Your part anchors a water pipe to the equipment tray inside a firefighting robot, to relieve the hull's sealed cover of part of the water jet's thrust and of the pull of dragged hoses.

Take the robot's middle as x = 0, y rearward and z from the floor. The pipe is stainless 304, 88.9 mm outside, and runs along y at x = 0, z = 285. It is welded up with its fittings in a jig before it is lowered into the hull. The tray's top is at z = 222; it is 6 mm thick, with a frame tube under it at y = 290. M6 threads wait in it at x = ±62 and ±86, all at y = 290.

Room: screw heads stand on the tray beyond x = ±106, a valve ends at y = 210, and the tray has an opening from y = 350.

Load: up to 5.5 kN along the pipe, either way. It is dry and cool there. We build 30 a year.

The thrust acts 63 mm above the tray, so the foot must resist tilting along the pipe as well as sliding. A single upright plate would bend. I fold one 5 mm sheet into a U with two uprights 72 mm apart over their outer faces, both cut as saddles for the pipe.

The uprights end 12 mm below the pipe's axis. The pipe can then be laid in from above, and each saddle still offers about 115 mm of arc to weld. Stainless 304 matches the pipe. Laser and press brake need no tooling.

Tilting gives 5.5 kN × 63 mm = 347 N m. Between its bends, the base lies flat for 26 mm either side of the screws, so they share 13.3 kN, or 3.3 kN each. An M6 stainless screw carries about 9 kN.

The base alone would be too weak. Each upright brings half the tilting, 173 N m, to the line of screws, where the holes leave 174 mm of 5 mm sheet: that makes 240 MPa, and 304 yields at about 210. So a stainless bar of 200 × 40 × 8 mm with the same four holes lies on the base under the screw heads, tacked to it at both ends before the foot is welded to the pipe. Bar and base share the bending, at about 75 MPa in the bar, and the bar stays 5 mm clear of the pipe. The screws are M6 × 20: they pass 13 mm of bar and base, and still fill the thread in the 6 mm tray.

The base is 200 mm wide, which covers the outer threads and stays 6 mm clear of the neighbouring screw heads. Its holes are 6.6 mm, which lets the welded pipework find its place.

CAD program (FreeCAD, mm):

```python
"""Pipe foot."""

import FreeCAD as App
import Part
from FreeCAD import Vector

SIDES = (1, -1)
PIPE_FOOT_Y = 290
TRAY_Z = 222
PIPE_D = 88.9
PIPE_FOOT_HALF = 100
PIPE_FOOT_L = 72
PIPE_FOOT_T = 5
PIPE_FOOT_BAR = (40, 8)  # width and thickness of the bar under the screws' heads
PIPE_Z = 285
CLEAR = {3: 3.4, 4: 4.5, 5: 5.5, 6: 6.6, 8: 9, 10: 11, 12: 13}


def holes(shape, d, points, way, depth):
    """Flat-ended holes from each point along one direction."""
    return shape.cut([Part.makeCylinder(d / 2, depth, Vector(*at), Vector(*way)) for at in points])


def down(shape, d, points, z, depth):
    return holes(shape, d, [(x, y, z) for x, y in points], (0, 0, -1), depth)


def rounded_block(half, front, rear, bottom, top, radius):
    """A block across x = 0 with its two lower edges along x rounded."""
    block = Part.makeBox(2 * half, rear - front, top - bottom, Vector(-half, front, bottom))
    edges = [e for e in block.Edges if abs(e.CenterOfMass.z - bottom) < 0.01 and abs(e.CenterOfMass.x) < 0.01]
    return block.makeFillet(radius, edges)


def folded(half, front, rear, bottom, top, t):
    """Folded sheet of thickness t, with an inside radius of t, from the sizes of its outer face."""
    outside = rounded_block(half, front, rear, bottom, top, 2 * t)
    inside = rounded_block(half, front + t, rear - t, bottom + t, top, t)
    return outside.cut(inside)


PIPE_FOOT_SCREWS = [(s * x, PIPE_FOOT_Y) for s in SIDES for x in (62, 86)]


def make_pipe_foot():
    """A double saddle over a cross tube, with a bar that stiffens its base along the screws. It is welded to the main pipe in the pipework's jig."""
    front, rear, top = PIPE_FOOT_Y - PIPE_FOOT_L / 2, PIPE_FOOT_Y + PIPE_FOOT_L / 2, PIPE_Z - 12
    p = folded(PIPE_FOOT_HALF, front, rear, TRAY_Z, top, PIPE_FOOT_T)
    width, thickness = PIPE_FOOT_BAR
    bar = Part.makeBox(2 * PIPE_FOOT_HALF, width, thickness,
                       Vector(-PIPE_FOOT_HALF, PIPE_FOOT_Y - width / 2, TRAY_Z + PIPE_FOOT_T))
    p = p.fuse(bar).removeSplitter()
    p = holes(p, PIPE_D + 0.2, [(0, front, PIPE_Z)], (0, 1, 0), PIPE_FOOT_L)
    clamped = PIPE_FOOT_T + thickness
    p = down(p, CLEAR[6], PIPE_FOOT_SCREWS, TRAY_Z + clamped, clamped)
    return p.removeSplitter()


result = make_pipe_foot()
Part.show(result)
```
